A toy drone's camera sits in a two-part housing that tilts by hand from level to 90° down. Design the rear half. Datum: tilt axis along x, z along the lens, y up, in mm.

- The front half, 18.2 wide, meets it at z 0. The part of it to be closed runs from y −10.7 to 6.8. It has screw bosses at (6.2, −4.1) and (−6.2, 4.1) for 1.7 × 5 tapping screws, driven from behind.
- The camera module's back is at z 1, 6 × 6 wide. It must not move back. A thin flex, under 6 wide, leaves rearward near y 4.
- Trunnions 4 thick lie on the axis, from x ±8.3 outward, each with an O-ring 4 × 1 at x ±9.8. They stand on a yoke, whose faces are at x ±13.2. The front half has half a drum round each, of radius 6.3, out to x ±12.9.
- Yoke keys, y ±0.6, z −5.1 to −1, outside x ±11.4, must stop it at level.
- The drone's body wall stands 11.5 behind the axis and must be cleared at every angle.
- Falls of 1 m; 100,000 a year.

The body wall settles this shape. A square lower rear corner at y −10.7, z −6.5 would swing at √(10.7² + 6.5²) = 12.5 mm, and strike the wall at 11.5 mm. A 4 × 4 mm bevel brings the sweep down to 11.0 mm.

The shell is PP, 0.8 mm thick, injection moulded and pulled along the lens, so it needs no slides.

Two ribs reach forward to z 1 and back the camera module, one on each side of its centre. A 6 × 1.4 mm slot above them lets the flex out.

The screws sit in deep wells and clamp on a 0.8 mm floor at the joint, so short screws reach the front half and their heads stay inside the case.

Each side drum closes the other half of the bearing and of the O-ring groove, which squeezes the cord by 20%. A lug in each drum lands on top of the yoke's key at level.

The part in build123d (millimetres):

```python
"""Camera back."""

import math
from build123d import *

CASE_WALL = 0.8  # PP
STOUT = 1.0  # rims of the side drums
RIB = 1.1
DRAFT = 1.0
FINE_DRAFT = 0.6  # ribs and long bores
SIDES = (1, -1)
CLEAR_D = 2.0
WELL_D = 3.6
CAM_HALF, CAM_FOOT, CAM_TOP, CAM_CROWN = 9.1, -10.7, 6.8, 17
CAM_FRONT, CAM_BACK = 9.5, -6.5
CAM_SCREWS = [(6.2, -4.1), (-6.2, 4.1)]
CHEEK_R, CHEEK_END = 6.3, 12.9
TRUNNION_D, BEARING_WALL, RING_AT, RING_CORD = 4, (CAM_HALF - CASE_WALL, 11.1), 9.8, 1  # O-ring 4 x 1
KEY_T = 1.2
CUT, KEEP = Mode.SUBTRACT, Mode.INTERSECT


def slope(angle):
    return math.tan(math.radians(angle))


def polar(radius, angle):
    return radius * math.cos(math.radians(angle)), radius * math.sin(math.radians(angle))


def outline(corners):
    """A sketch through corners (x, y, radius), anticlockwise, to be drawn at any inset and height."""
    def wire(inset=0.0, z=0.0):
        points, runs = [Vector(c[0], c[1], z) for c in corners], []
        for k, point in enumerate(points):
            a, b = (point - points[k - 1]).normalized(), (points[(k + 1) % len(points)] - point).normalized()
            turn = math.atan2(a.cross(b).Z, a.dot(b))
            inward = Vector(-a.Y - b.Y, a.X + b.X).normalized()
            point += inward * (inset / math.cos(turn / 2))
            if len(corners[k]) < 3:
                runs.append([point])
                continue
            radius = max(corners[k][2] - inset * math.copysign(1, turn), 0.2)
            reach = radius * math.tan(abs(turn) / 2)
            runs.append([point - a * reach, point + inward * math.copysign(radius / math.cos(turn / 2) - radius, turn), point + b * reach])
        edges = []
        for run, following in zip(runs, runs[1:] + runs[:1]):
            edges += [Edge.make_three_point_arc(*run)] if len(run) > 1 else []
            edges.append(Edge.make_line(run[-1], following[0]))
        return Wire(edges)
    return wire


def oblong(x0, x1, y0, y1, radius=None):
    (x0, x1), (y0, y1) = sorted((x0, x1)), sorted((y0, y1))
    return outline([(x, y, radius) if radius else (x, y) for x, y in ((x0, y0), (x1, y0), (x1, y1), (x0, y1))])


def tiers(*wires, mode=Mode.ADD):
    """A straight-sided loft through outlines."""
    add(Solid.make_loft(wires, ruled=True), mode=mode)


def pad(sketch, z0, z1, inset=0.0, draft=DRAFT, mode=Mode.ADD, edge=0.0):
    """A drafted extrusion that is widest at z0, with its far edge chamfered."""
    lean, way = abs(z1 - z0) * slope(draft), math.copysign(1, z1 - z0)
    ends = [sketch(inset + lean, z1 - way * edge), sketch(inset + lean + edge, z1)] if edge else [sketch(inset + lean, z1)]
    tiers(sketch(inset, z0), *ends, mode=mode)


def block(x0, x1, y0, y1, z0, z1, draft=0.0, mode=Mode.ADD):
    pad(oblong(x0, x1, y0, y1), z0, z1, draft=draft, mode=mode)


def turned(profile, mode=Mode.ADD, arc=360, start=0):
    """A profile (radius, z) revolved about z."""
    add(Solid.revolve(Face(Wire.make_polygon([(*polar(r, start), z) for r, z in profile])), arc, Axis.Z), mode=mode)


def boss(d, z0, z1, draft=DRAFT, mode=Mode.ADD):
    """A round boss that is d across at z0 and narrows toward z1."""
    turned([(0, z0), (d / 2, z0), (d / 2 - abs(z1 - z0) * slope(draft), z1), (0, z1)], mode)


def bore(d, z0, z1, draft=0.0, lead=0.0):
    """A hole from its mouth at z0, with a lead-in."""
    mouth = [(d / 2 + lead, z0), (d / 2, z0 + math.copysign(lead, z1 - z0))] if lead else [(d / 2, z0)]
    turned([(0, z0), *mouth, (d / 2 - abs(z1 - z0) * slope(draft), z1), (0, z1)], CUT)


def on_tilt_axis():
    return Locations(*[Plane((0, 0, 0), x_dir=(0, 1, 0), z_dir=(s, 0, 0)) for s in SIDES])


def camera_cheeks(way):
    """Half of each side drum, with its bearing, the groove for its O-ring and a stop for the yoke's key."""
    inner, outer = BEARING_WALL
    ring = TRUNNION_D / 2 + 0.8 * RING_CORD
    with BuildPart() as cheeks:
        with on_tilt_axis():
            turned([(0, CAM_HALF - 0.5), (CHEEK_R, CAM_HALF - 0.5), (CHEEK_R, CHEEK_END - 0.1), (CHEEK_R - STOUT, CHEEK_END), (CHEEK_R - STOUT, outer + 0.1), (0, outer - 0.1)])
        for s in SIDES:
            if way > 0:
                block(s * (outer - 0.5), s * (CHEEK_END - 0.2), -CHEEK_R + 0.5, -CHEEK_R + 2.6, KEY_T / 2, CHEEK_R - 1.6)
            else:
                block(s * (outer - 0.5), s * (CHEEK_END - 0.2), KEY_T / 2, KEY_T / 2 + RIB, -TRUNNION_D / 2 - 0.6, -CHEEK_R + 0.5)
        with Locations(Plane((0, 0, 0), z_dir=(1, 0, 0))):
            turned([(0, -20), (CHEEK_R, -20), (CHEEK_R, 20), (0, 20)], KEEP)
        block(-20, 20, -20, 20, 0, 20 * way, mode=KEEP)
    add(cheeks.part)
    with on_tilt_axis():
        bore(TRUNNION_D + 0.2, inner - 0.3, CHEEK_END)
        turned([(0, RING_AT - 0.65), (ring, RING_AT - 0.6), (ring, RING_AT + 0.6), (0, RING_AT + 0.65)], CUT)


def camera_case(way, inset):
    """The case in front of the tilt axis (1) or behind it (-1), with its lower edge bevelled."""
    depth = CAM_FRONT if way > 0 else CAM_BACK
    top = CAM_CROWN if way > 0 and not inset else CAM_TOP
    bevel = (2.4, 3.6) if way > 0 else (4, 4)
    with BuildPart() as case:
        pad(oblong(-CAM_HALF, CAM_HALF, CAM_FOOT, top, 1.5), -way * inset, depth - way * inset, inset)
        with Locations(Plane((0, CAM_FOOT + bevel[0] + 0.7 * inset, depth - way * 0.7 * inset), x_dir=(1, 0, 0), z_dir=(0, -bevel[1], way * bevel[0]))):
            block(-12, 12, -8, 8, 0, 6, mode=CUT)
    return case.part


with BuildPart() as back:
    add(camera_case(-1, 0))
    add(camera_case(-1, CASE_WALL), mode=CUT)
    camera_cheeks(-1)
    with Locations(*CAM_SCREWS):
        boss(WELL_D + 2 * CASE_WALL - 0.1, CAM_BACK + 0.5, 0, FINE_DRAFT)
        bore(WELL_D - 0.1, CAM_BACK, -CASE_WALL, FINE_DRAFT)
        bore(CLEAR_D - 0.1, 0, CAM_BACK)
    for s in SIDES:  # two ribs carry the camera module
        block(s * 1.4, s * (1.4 + RIB), -2.8, 2.8, CAM_BACK + 0.5, 1, FINE_DRAFT)
    block(-3, 3, 3.4, 4.8, CAM_BACK - 1, CAM_BACK + 2, mode=CUT)  # way for the flex

result = back.part
```
